Four times in each battery, current has to pass from one cell to the next in the same row, over a plastic partition that must stay whole. That makes two million of these a year.

Datum: the middle of the partition; heights from the cell floor.
- The partition is 1.1 mm thick, 1.0 mm at its top edge, 85.5 mm up.
- On one side, 7 mm away, four negative lugs (5 x 1.4 mm) stand in a row parallel to it, at ±3.75 and ±11.25 mm. On the other side, also 7 mm away, are three positive lugs (5 x 2.3 mm), at 0 and ±7.5 mm. All are lead and end at 82.2 mm.
- The cover has a pocket over the crossing, about 9 x 10 mm, from 83.5 to 89 mm. Epoxy will fill it and must surround the conductor.

Current is 20 A for minutes, 70 A for 5 s. The line has no lead welders.

Two bars and the bridge between them are one casting in lead with 2% tin, made directly on the lugs. That leaves nothing to weld beside the plastic.

Each bar is 25.4 x 8 x 2.5 mm and buries 1.7 mm of its lugs. Its edge stays about 2.4 mm from the partition.

The bridge is an arch 8 mm wide at its foot, with 3 mm legs. The opening is 2.6 mm wide below and 2.0 mm above, since 3° of draft lets the mould's blade out. It leaves 0.5 mm or more on each side of the partition and 0.6 mm over its edge, room for epoxy to flow in.

The crown is 2.4 mm thick, about 17 mm². At 70 A it warms by some 12 K in 5 s if no heat escapes. Its top is at 88.5 mm, so 0.5 mm of epoxy covers it.

The model, in FreeCAD:

```python
"""Link strap.

The origin lies in the middle of the partition, at the underside of the bars, 80.5 mm above the cell floor.
STRAP_Z, LUG_TOP and ARCH_Z count from 2 mm below that floor.
"""

import math

import FreeCAD as App
import Part
from FreeCAD import Vector

LENGTH = 151
BREAK = 0.4
WALL = 2.5
PARTITION = 1
PITCH_Y = (LENGTH - 2 * WALL + PARTITION) / 3
POSITIVE_T, NEGATIVE_T, OVERPASTE = 2.5, 1.6, 0.1
GRID_DRAFT = 5
LUG_W = 5
LUG_Y = 17.5
LUG_TOP = 84.2
MAT_FITTED = 1.7
STEP = (POSITIVE_T + NEGATIVE_T) / 2 + MAT_FITTED
POSITIVES, NEGATIVES = [k * STEP for k in (-2, 0, 2)], [k * STEP for k in (-3, -1, 1, 3)]
STRAP_Z, STRAP_T, STRAP_W, STRAP_L, STRAP_R, STRAP_DRAFT = 82.5, 2.5, 8, 25.4, 0.6, 3
ARCH_GAP, ARCH_LEG, ARCH_Z, ARCH_T = 2.6, 3, 88.1, 2.4


def frustum(length, width, height, draft):
    """A block standing on the XY plane, centred on z, with draft on its four sides."""
    x, y = length / 2, width / 2
    inset = height * math.tan(math.radians(draft))
    wedge = Part.makeWedge(-x, 0, -y, inset - y, inset - x, x, height, y, y - inset, x - inset)
    return wedge.rotated(Vector(0, 0, 0), Vector(1, 0, 0), 90)


def lug(thickness, x, y):
    """The end of a lug, to be cut out of the casting, with draft from its middle plane."""
    half = frustum(2 * (LUG_TOP - STRAP_Z), LUG_W, thickness / 2 - OVERPASTE, GRID_DRAFT)
    right = half.rotated(Vector(0, 0, 0), Vector(0, 1, 0), 90)
    left = half.rotated(Vector(0, 0, 0), Vector(0, 1, 0), -90)
    return right.fuse(left).translated(Vector(x, y, 0))


def archway():
    """The room under a link, through which the partition passes along x."""
    height = ARCH_Z - STRAP_Z
    foot = ARCH_GAP / 2
    head = foot - height * math.tan(math.radians(STRAP_DRAFT))
    profile = [(-foot, 0), (foot, 0), (head, height), (-head, height), (-foot, 0)]
    wire = Part.makePolygon([Vector(-STRAP_W, y, z) for y, z in profile])
    room = Part.Face(wire).extrude(Vector(2 * STRAP_W, 0, 0))
    edges = [e for e in room.Edges if e.CenterOfMass.z > height - 1e-6 and e.Length > STRAP_W]
    return room.makeFillet(BREAK, edges)


def straps(tie):
    """A bar cast round each row of lugs; a tie of that length joins two of them."""
    end, waist = STRAP_L / 2, STRAP_W / 2
    outer, inner = (tie + STRAP_W) / 2, (tie - STRAP_W) / 2
    plan = [
        (end, -outer), (end, -inner), (waist, -inner), (waist, inner), (end, inner), (end, outer),
        (-end, outer), (-end, inner), (-waist, inner), (-waist, -inner), (-end, -inner), (-end, -outer),
    ]
    corners = [Vector(x, y, 0) for x, y in plan]
    count = len(corners)
    inset = STRAP_T * math.tan(math.radians(STRAP_DRAFT))

    # start, middle and end of each corner arc, at the underside and at the top
    low, high = [], []
    faces = []
    for i, corner in enumerate(corners):
        back = (corners[i - 1] - corner).normalize()
        ahead = (corners[(i + 1) % count] - corner).normalize()
        turn = ahead.cross(back).z  # 1 at outer corners, -1 at inner ones
        centre = corner + (back + ahead) * STRAP_R
        for arcs, z, r in ((low, 0, STRAP_R), (high, STRAP_T, STRAP_R - turn * inset)):
            c = centre + Vector(0, 0, z)
            arcs.append((c - ahead * r, c - (back + ahead) * (r / math.sqrt(2)), c - back * r))
        slant = Part.makeLine(low[i][0], high[i][0])
        faces.append(slant.revolve(centre, Vector(0, 0, turn), 90))

    for i in range(count):
        a, b, c, d = low[i - 1][2], low[i][0], high[i][0], high[i - 1][2]
        faces.append(Part.Face(Part.makePolygon([a, b, c, d, a])))

    for arcs in (low, high):
        edges = []
        for i in range(count):
            edges.append(Part.Arc(*arcs[i]).toShape())
            edges.append(Part.makeLine(arcs[i][2], arcs[(i + 1) % count][0]))
        faces.append(Part.Face(Part.Wire(edges)))

    return Part.makeSolid(Part.makeShell(faces))


tie = PITCH_Y - 2 * LUG_Y

height = ARCH_Z + ARCH_T - STRAP_Z
link = frustum(STRAP_W, ARCH_GAP + 2 * ARCH_LEG, height, STRAP_DRAFT)
link = link.makeFillet(STRAP_R, [e for e in link.Edges if e.CenterOfMass.z > height - 1e-6])
casting = link.fuse(straps(tie)).removeSplitter().cut(archway())

for x in NEGATIVES:
    casting = casting.cut(lug(NEGATIVE_T, x, -tie / 2))
for x in POSITIVES:
    casting = casting.cut(lug(POSITIVE_T, x, tie / 2))

result = casting.removeSplitter()
Part.show(result)
```
